Two posts flank the door of a bench centrifuge. They close the chamber between guard ring and door, and hold the door if a bucket flies off. The door then folds at 13.5 kN (4 x 566 N m / 0.168 m), half on each post.

Right post, in mm: x from centreline, y from front, z from base.

- Base and deck: z 0 and 124; M6 screws at (116, 29), (122, 48).
- Ring: outside radius 153 round (0, 168); M6 screws 50° from the front, z 20 and 104.
- Cover: 1.5 thick; outside runs along y 0 to x 108, then to (164, 80), corner rounded 25.
- Door end: x 96, y 9 to 14.
- Door guide: x 92.5 to 98.2, y 7.2 to 16. Its flange and frame reach x 106.5 from y 13.5.
- Doorway: clear to x 83.

On the left post, a rod must reach the door lock at x -89, z 113. Yearly need: 400.

The post has the same section over its whole 124 mm, so it is extruded in 6061 aluminium, cut, drilled and anodised.

A lip in front of the door starts at x 84 and overlaps the door's end by 12 mm. Its root is 4.7 mm thick. With 6,750 N on its rounded edge, 13.7 mm out, and about 100 mm of root sharing the load, the stress is 6,750 x 13.7 / (100 x 4.7² / 6) = 250 MPa. Yield is typically about 275, but only 240 is guaranteed in an extrusion, so a burst test must confirm it.

Behind the lip, the section slopes back to make room for the guide and frame. A flat at the rear, square to the ring's screws, seats the ring. The front follows the cover at 0.5 mm.

All holes are symmetrical about mid-height, so the left post is the right one turned over. That takes two 7 mm release holes, at z 113 and z 11, of which one is used.

CAD program (FreeCAD, mm):

```python
"""Door post. Closes the chamber from the guard to the door; turned over, it serves on the left.

Its foot is at z 50 here, which is z 0 in the brief; x and y are the same."""

import FreeCAD as App
import Part
from FreeCAD import Vector
from math import cos, radians, sin, sqrt, tan

UP, BACK = Vector(0, 0, 1), Vector(0, 1, 0)
SIDES = (1, -1)
HALF, FACE, CORNER, CORNER_R = 164, 108, 80, 25
PLINTH = 42
PLATE = 8
FLOOR = PLINTH + PLATE
WINDOW_X = 83
PILLAR_THREAD = 16
AXIS_Y = 168
GUARD_R = 153
GUARD_T = 4
DECK = 174
DOOR_Y = 9
BOLT_X = -89
BOLT_Z = 163
RELEASE_D = 7
OPENING = WINDOW_X + 1
GUIDE_X = (92.5, 98.2)
GUIDE_FLANGE = 2.5
FRAME_Y = (16, 22)
JAMB_X, JAMB_Y, JAMB_ANGLE, JAMB_AT = (107, 132), (2, 7), 50, [(116, 29), (122, 48)]  # the door posts, whose lips keep the door in a burst
JAMB_MID, JAMB_RUN_OUT = (FLOOR + DECK) / 2, 3.5
GUARD_SCREW_D, GUARD_SCREW_L = 6, 16


def at_z(points, z):
    return [(x, y, z) for x, y in points]


def at_jamb(r, along=0):
    """A point on the radius where the guard meets the right door post, or so far along the tangent."""
    a = radians(JAMB_ANGLE)
    return r * sin(a) + along * cos(a), AXIS_Y - r * cos(a) + along * sin(a)


GUARD_SEATS = [(*at_jamb(GUARD_R - GUARD_T - 0.1), JAMB_MID + s * 42) for s in SIDES]
INWARD = Vector(-sin(radians(JAMB_ANGLE)), cos(radians(JAMB_ANGLE)), 0)


def outline(points):
    """A face through (u, v, corner radius)."""
    corners = [Vector(u, v, 0) for u, v, r in points]
    rounds = []
    for i, at in enumerate(corners):
        r = points[i][2]
        before = (corners[i - 1] - at).normalize()
        after = (corners[(i + 1) % len(corners)] - at).normalize()
        half = before.getAngle(after) / 2
        middle = (before + after).normalize()
        rounds.append((at + before * (r / tan(half)), at + middle * (r / sin(half) - r), at + after * (r / tan(half))))
    edges = []
    for i, (start, middle, end) in enumerate(rounds):
        edges.append(Part.LineSegment(rounds[i - 1][2], start).toShape())
        edges.append(Part.Arc(start, middle, end).toShape())
    return Part.Face(Part.Wire(edges))


def rods(points, way, d, length):
    return [Part.makeCylinder(d / 2, length, Vector(*p), way) for p in points]


def jamb_outline():
    """The lip before the door, the cover's corner, the seat on the guard, and the room for the door's guide."""
    (inner, outer), (front, lip), slope = JAMB_X, JAMB_Y, (HALF - FACE) / CORNER
    corner = FACE - front * (sqrt(1 + slope**2) - slope)
    seat = [at_jamb(GUARD_R, (x - at_jamb(GUARD_R)[0]) / cos(radians(JAMB_ANGLE))) for x in (outer - 9, inner)]
    return outline([(OPENING, front, 1), (corner, front, CORNER_R - front), (outer, front + (outer - corner) / slope, 6), (outer, seat[0][1], 3), (*seat[0], 2), (*seat[1], 2),
                    (inner, FRAME_Y[0] - GUIDE_FLANGE - 0.5, 0.5), (GUIDE_X[1] + 0.5, lip, 0.5), (OPENING, lip, 1)])


post = jamb_outline().translated(Vector(0, 0, FLOOR)).extrude(UP * (DECK - FLOOR))
holes = rods(at_z(JAMB_AT, FLOOR) + at_z(JAMB_AT, DECK - PILLAR_THREAD), UP, 6, PILLAR_THREAD)
holes += rods([(-BOLT_X, 0, z) for z in (BOLT_Z, 2 * JAMB_MID - BOLT_Z)], BACK, RELEASE_D, DOOR_Y)
holes += rods(GUARD_SEATS, INWARD * -1, GUARD_SCREW_D, GUARD_SCREW_L + JAMB_RUN_OUT)

result = post.cut(holes)
Part.show(result)
```
